A trim beam closes the gap between door and roof of an equipment cabinet, and the same piece is used at the back. x is from the middle, y back from the front, z from the floor.
- It fits between posts at x = ±513. The door's face is at y = 2 and its top at z = 1849; the roof's underside is at 1948.
- Behind, at y = 72, stands a steel tube. M5 screws come forward out of it at x = -400, 0 and 400, z = 1870, and reach 6 mm.
- The roof's M3 screws come down at the same x, y = 37.
- The door's upper pivot turns in a 10 mm bush at (-489, 14), pressed in from below; it pulls sideways with about 90 N.
- A coloured strip, 20 high and 3 thick, lies flush along the lower front edge.
- 200 a year.

The section is the same from end to end and about 200 m a year are needed, so it is an extrusion in 6063, sawn to 1022 mm. That leaves 2 mm at each post. It is then drilled, tapped and powder coated, with plugs in the threads and in the bush's bore, since the coat would choke them.

It is a closed box, 70 deep and 95 high, from z = 1853 to the roof. Its face lines up with the door's, and the bottom stays 4 mm above the door. A step, 3 mm deep and 21 high, runs along the lower front edge and takes the strip flush, so nothing has to be milled for it.

Walls are 3 mm, but the back is 6, since the M5 screws reach 6 mm and thread straight into it. The M3 threads in the top do with 3.

The bush sits in a 10 mm bore in the bottom wall. Its lead-in takes 0.5 mm of the 3, and the door's 90 N on 10 × 2.5 mm² is 3.6 MPa, which is little for 6063. The rear piece has the same bore and leaves it empty, so there is only one part to stock.

The model, in CadQuery:

```python
"""Header."""

import cadquery as cq

LEAD = 0.5  # lead-in chamfer of bores and spigots

HALF = 585
TOP = 1948
POST = 72
CEILING = 1850
TUBE = 40
OPENING = HALF - POST
TRIM = OPENING - 2
TOP_RAIL = CEILING + TUBE / 2
HEADER_SCREWS = (-400, 0, 400)
DOOR_FACE = 2
DOOR_PIVOT = (-489, 14)
HEADER_BOTTOM = 1853
HEADER_STEP = 1874
HEADER_RECESS = 3
HEADER_WALL = 3
HEADER_SCREWS_Y = 37
PIVOT_SEAT = 10


def header_section(inset=0):
    front, back = DOOR_FACE + inset, POST - 2 * inset
    low, top, step = HEADER_BOTTOM + inset, TOP - inset, HEADER_STEP + inset
    return [
        (front, top),
        (front, step),
        (front + HEADER_RECESS, step),
        (front + HEADER_RECESS, low),
        (back, low),
        (back, top),
    ]


header = (
    cq.Workplane("YZ")
    .polyline(header_section()).close()
    .polyline(header_section(HEADER_WALL)).close()
    .extrude(TRIM, both=True)
)

# screw holes through the back wall
header = (
    header.copyWorkplane(cq.Workplane("ZX", origin=(0, POST, 0)))
    .pushPoints([(TOP_RAIL, x) for x in HEADER_SCREWS])
    .hole(5, 2 * HEADER_WALL)
)

# screw holes through the top wall
header = (
    header.copyWorkplane(cq.Workplane("XY", origin=(0, 0, TOP)))
    .pushPoints([(x, HEADER_SCREWS_Y) for x in HEADER_SCREWS])
    .hole(3, HEADER_WALL)
)

# seat of the door pivot, from below
header = (
    header.copyWorkplane(cq.Workplane("YX", origin=(*DOOR_PIVOT, HEADER_BOTTOM)))
    .pushPoints([(0, 0)])
    .cskHole(PIVOT_SEAT, PIVOT_SEAT + 2 * LEAD, 90, HEADER_WALL)
)

result = header
```
